Please design the fitting that carries the pressure gauge on our lubrication pump and brings oil to it through the tank's lid. The lid is 3 mm steel with a 12.5 mm hole; heights count from its top face. Above, the gauge has an M10x1 stem, threaded from 12 mm down to 4 mm, with an 11 mm square for a spanner from 12 mm up to the case. The stem ends at 2.5 mm and seals there on a flat copper washer, 5 x 8.8 x 1 mm. The underside of the gauge's case is at 15.5 mm; its wider rim, from 9 mm in front of the stem's axis, reaches down to 13 mm. Below, a 4 mm tube comes straight up and its end stops at -4.5 mm. It is held by a double-cone ferrule and M8x1 nut, for a DIN 3854 port 12.5 mm deep. The dial must face the front, wherever the gauge's thread happens to tighten. Pressure is 2.0 MPa, at worst 2.5 MPa. Coolant splashes the top. 3,000 a year.

The gauge seals only when it is tight on its washer, and then its dial may face anywhere. So the adaptor itself must be able to turn. Its M12x1 shank passes freely through the 12.5 mm hole: the gauge is tightened first, the adaptor is turned until the dial faces front, and a nut under the lid then locks it.

It is turned from 14 mm hexagon brass, which gives spanner flats to hold while the gauge and the nut are tightened.

The upper port has a flat floor 1.5 mm above the lid, where the washer lies. The hexagon is 11 mm high, which gives 8 mm of M10x1 thread and stays 1 mm below the stem's square and 4.5 mm below the gauge's case. The shank is 17 mm long, because the tube port is 12.5 mm deep and must end at -4.5 mm. A 3 mm hole joins the two ports. The thread relief is 2 mm long and lies within the lid's thickness, so the nut meets full thread.

Sealant keeps coolant out of the tank. The hexagon's flat face is 13.4 mm across, so it overlaps the 12.5 mm hole by less than 0.5 mm all round, and coolant would creep under so narrow a ring of bare metal. Before the adaptor goes into the lid, a 2 mm bead of oil-resistant silicone sealant is therefore laid round the shank under the hexagon, of a kind that cures without acid, which would attack the brass. It fills the 1 mm gap between the thread relief and the hole; the dial is set and the nut tightened while it is still wet. If the adaptor is turned again later, for a new gauge, it needs a fresh bead.

The model, in OpenSCAD:

```openscad
// Gauge adaptor. The gauge is tightened on the flat floor first; the adaptor then turns in the lid until the dial faces front.
// A bead of sealant under the hexagon keeps coolant out of the lid's hole.

$fn = 96;

HEX_FACE = 0.96;
SEAT_D = 3;
TUBE_D = 4;
TUBE_IN = 12.5;
CONE_AT = 8.5;
FITTING_AF = 14;
ADAPTOR_HEAD = 11;
ADAPTOR_SHANK = 17;
GAUGE_PORT = 9.5;
eps = 0.01;

module turned(profile) {
    rotate_extrude() polygon(profile);
}

module hexagon(af, height) {
    cylinder(d = af / cos(30), h = height, $fn = 6);
}

// A hexagon on z = 0 with both ends chamfered.
module hex_head(af, height) {
    r = HEX_FACE * af / 2;
    edge = af / 8;
    intersection() {
        hexagon(af, height);
        turned([
            [0, 0], [r, 0], [r + edge, edge / 2],
            [r + edge, height - edge / 2], [r, height], [0, height]
        ]);
    }
}

// A cutter from just above z = 0 down to the given depth.
module bore(d, depth) {
    translate([0, 0, -depth]) cylinder(d = d, h = depth + eps);
}

// A thread of pitch 1 under z = 0, with its relief and chamfer.
module nipple(d, length) {
    r = d / 2;
    turned([
        [0, eps], [r - 0.75, eps], [r - 0.75, -2], [r, -2],
        [r, 0.75 - length], [r - 0.75, -length], [0, -length]
    ]);
}

// A double-cone port under z = 0, after DIN 3854: thread (tube + 4) x 1, 60 degree seat, socket.
module tube_port(tube = TUBE_D) {
    seat_r = (tube + 1.8) / 2;
    bore(tube + 4, CONE_AT - 1.5);
    bore(tube + 3, CONE_AT);
    translate([0, 0, -CONE_AT - 2])
        cylinder(r1 = seat_r - 2 * tan(30), r2 = seat_r + eps * tan(30), h = 2 + eps);
    bore(tube + 0.1, TUBE_IN);
}

// An adaptor through the lid, with a port for the inner tube below.
module bulkhead() {
    difference() {
        union() {
            hex_head(FITTING_AF, ADAPTOR_HEAD);
            nipple(12, ADAPTOR_SHANK);
        }
        translate([0, 0, ADAPTOR_HEAD])
            bore(SEAT_D, ADAPTOR_HEAD + ADAPTOR_SHANK + eps);
        translate([0, 0, -ADAPTOR_SHANK]) rotate([180, 0, 0]) tube_port();
    }
}

difference() {
    bulkhead();
    translate([0, 0, ADAPTOR_HEAD]) {  // M10x1, after EN 837-1
        bore(10, GAUGE_PORT - 1.5);
        bore(9, GAUGE_PORT);
    }
}
```
